This part carries the toothed plate that drives a rubber track, and turns it with the drive shaft. Datum: the track's middle plane, with distances along the shaft.

- Shaft: 29.96 mm, with a parallel key 8 × 7 × 50 mm centred on the datum and 4 mm deep in the shaft. The part must slide on by hand.
- A shaft collar stops it at +35 mm, and a spacer presses on it at −30 mm.
- The toothed plate is 15 mm thick and centred on the datum. It has a 50.7 mm bore and four 11 mm holes on a 74 mm circle for M10 screws, put in from the minus side. It wears and must be replaceable.
- The track's guide horns pass 57 mm from the axis.
- Peak torque 126 N m, in both directions; mud.
- 60 a year.

Since the toothed plate wears and the hub doesn't, the plate bolts to a flange. The flange starts 7.5 mm off the middle plane, which puts the teeth on the track's centre line.

I turn the hub from C45 bar. The barrel is 50 mm in diameter and 65 mm long, filling the space between collar and spacer and centring the plate within 0.35 mm. The flange is 100 mm across, which leaves 7 mm to the guide horns and 8 mm of metal outside the threads. It is 12 mm thick and tapped M10 right through, so no loose nuts are needed.

The bore is 30 mm. The keyway, 8.06 mm wide and 3.3 mm deep, is broached from end to end. At peak torque the key carries 126 / 0.015 = 8.4 kN on 42 × 3 mm, or 67 MPa. Above the keyway 6.7 mm of wall remains.

CAD program (OpenSCAD, mm):

```openscad
// Sprocket hub.

$fn = 192;
eps = 0.01;

SPROCKET_T = 15;
HUB_BORE = 30;
HUB_D = 50;
HUB_SPAN = [-30, 35];
HUB_FLANGE_D = 100;
HUB_FLANGE_T = 12;
HUB_PCD = 74;
HUB_HOLE_D = 10;
CHAMFER = 1;
KEY_PLAY = 0.06;
KEY_W = 8;
KEY_HUB_DEEP = 3.3;

HUB_FLANGE = [SPROCKET_T / 2, SPROCKET_T / 2 + HUB_FLANGE_T];

module rod(d, z0, z1) {
    translate([0, 0, z0])
        cylinder(d = d, h = z1 - z0);
}

module half_section() {
    bore = HUB_BORE / 2;
    hub = HUB_D / 2;
    flange = HUB_FLANGE_D / 2;
    c = CHAMFER;

    polygon([
        // outside, from the bottom up
        [hub - c, HUB_SPAN[0]],
        [hub, HUB_SPAN[0] + c],
        [hub, HUB_FLANGE[0]],
        [flange - c, HUB_FLANGE[0]],
        [flange, HUB_FLANGE[0] + c],
        [flange, HUB_FLANGE[1] - c],
        [flange - c, HUB_FLANGE[1]],
        [hub, HUB_FLANGE[1]],
        [hub, HUB_SPAN[1] - c],
        [hub - c, HUB_SPAN[1]],
        // bore, from the top down
        [bore + c, HUB_SPAN[1]],
        [bore, HUB_SPAN[1] - c],
        [bore, HUB_SPAN[0] + c],
        [bore + c, HUB_SPAN[0]]
    ]);
}

module keyway(bore, zs) {
    width = KEY_W + KEY_PLAY;
    translate([0, -width / 2, zs[0] - eps])
        cube([bore / 2 + KEY_HUB_DEEP, width, zs[1] - zs[0] + 2 * eps]);
}

difference() {
    rotate_extrude()
        half_section();

    keyway(HUB_BORE, HUB_SPAN);

    for (a = [45 : 90 : 315])
        rotate([0, 0, a])
            translate([HUB_PCD / 2, 0, 0])
                rod(HUB_HOLE_D, HUB_FLANGE[0] - eps, HUB_FLANGE[1] + eps);
}
```
